The crankshaft of a hand-driven sheet roller is a tube, 24 mm outside and 16 mm inside, opened to 17 mm for the last 38 mm, and this piece forms its gear end. The tube stops 14.3 mm short of a 52 mm wall that holds two 20 mm plain bushes; just outside the wall an idler gear, 23 mm wide, turns freely on a 20 mm needle bearing without an inner ring, and 23.3 mm outside it comes the driving pinion, with an 18 mm bore, 23 mm long, a 6 × 6 × 20 mm key and an M6 end bolt. It passes up to 52 N m from tube to pinion and must also hold the whole shaft endways at this wall; the machine sells 600 a year.

Needles run straight on this shaft, so it needs a hard surface there and a tough core elsewhere. C45 does both: the race is induction hardened to 58 HRC, then the diameters are ground.

The end in the tube has two steps. A ground 17.03 mm seat, 35 mm long, centres it, and a straight-knurled 16.08 mm tip, 20 mm long, bites into the 16 mm bore and drives. No cross hole has to be lined up.

A 32 mm collar, 14 mm long, fills the space to the wall and leaves 0.3 mm. With the pinion on the other side, it holds the shaft endways.

The 19.97 mm journal runs on for 75.6 mm, through both bushes and the idler. The pinion's seat is 17.98 mm and stops 0.3 mm short of the gear's end, so the end washer clamps the gear. The key passes 52 N m / 9 mm = 5.8 kN.

CAD program (CadQuery, mm):

```python
"""Pinion stub. z = 0 is its tip inside the tube and +Z points to the gear end; the wall's near face is at z = 69.3."""

from math import sqrt
import cadquery as cq

RUN = 0.06
FLOAT = 0.3
EDGE = 0.5
FRAME_T = 52
COLLAR_D = 32
COLLAR_L = 14
GEAR_FACE = 15
GEAR_HUB = 8
GEAR_BORE = 18
KEY_W = 6
KEY_L = 20
KEY_SHAFT = 3.5
END_M = 6
END_TAP = 19
END_DRILL = 22
SHAFT_D = 20
PLUG_D = 17
PLUG_L = 35
PLUG_PRESS, KNURL_D, KNURL_L = 0.03, 16.08, 20  # the plug is centred by its ground seat and drives by a straight knurl on its tip
GEAR_L = GEAR_FACE + GEAR_HUB


def stepped(*steps, edge=EDGE):
    """The half section (radius, z) of a shaft from z = 0 with steps of (diameter, length), its ends chamfered."""
    points, z = [], 0
    for d, length in steps:
        points += [(d / 2, z), (d / 2, z + length)]
        z += length
    first, last = steps[0][0] / 2, steps[-1][0] / 2
    return [(first - edge, 0), (first, edge), *points[1:-1], (last, z - edge), (last - edge, z)]


PLUG = [(KNURL_D, KNURL_L), (PLUG_D + PLUG_PRESS, PLUG_L)]
SEAT = GEAR_BORE - 0.02  # a sliding fit in the pinion
CRANK_JOURNAL = SHAFT_D - RUN / 2  # f7 in the bushes
PINION_STUB = [*PLUG, (COLLAR_D, COLLAR_L), (CRANK_JOURNAL, FRAME_T + GEAR_L + 2 * FLOAT), (SEAT, GEAR_L - FLOAT)]
CENTRE_D = 8  # centre hole, 60 degrees


def length(steps):
    return sum(step[1] for step in steps)


end = length(PINION_STUB)
key_z = length(PINION_STUB[:-1]) + GEAR_L / 2  # the middle of the gear

shaft = (
    cq.Workplane("XZ")
    .polyline([(0, 0), *stepped(*PINION_STUB), (0, end)])
    .close()
    .revolve(360, (0, 0, 0), (0, 1, 0))
)

centre_hole = cq.Workplane(
    obj=cq.Solid.makeCone(CENTRE_D / 2, 0, CENTRE_D / 2 * sqrt(3), cq.Vector(0, 0, end), cq.Vector(0, 0, -1))
)
shaft = shaft.cut(centre_hole)

for d, depth in ((END_M, END_TAP), (END_M - 1, END_DRILL)):
    shaft = shaft.cut(cq.Workplane("XY", origin=(0, 0, end)).circle(d / 2).extrude(-depth))

keyway = (
    cq.Workplane("YZ", origin=(GEAR_BORE / 2 - KEY_SHAFT, 0, key_z))
    .slot2D(KEY_L, KEY_W, 90)
    .extrude(KEY_SHAFT)
)

result = shaft.cut(keyway)
```
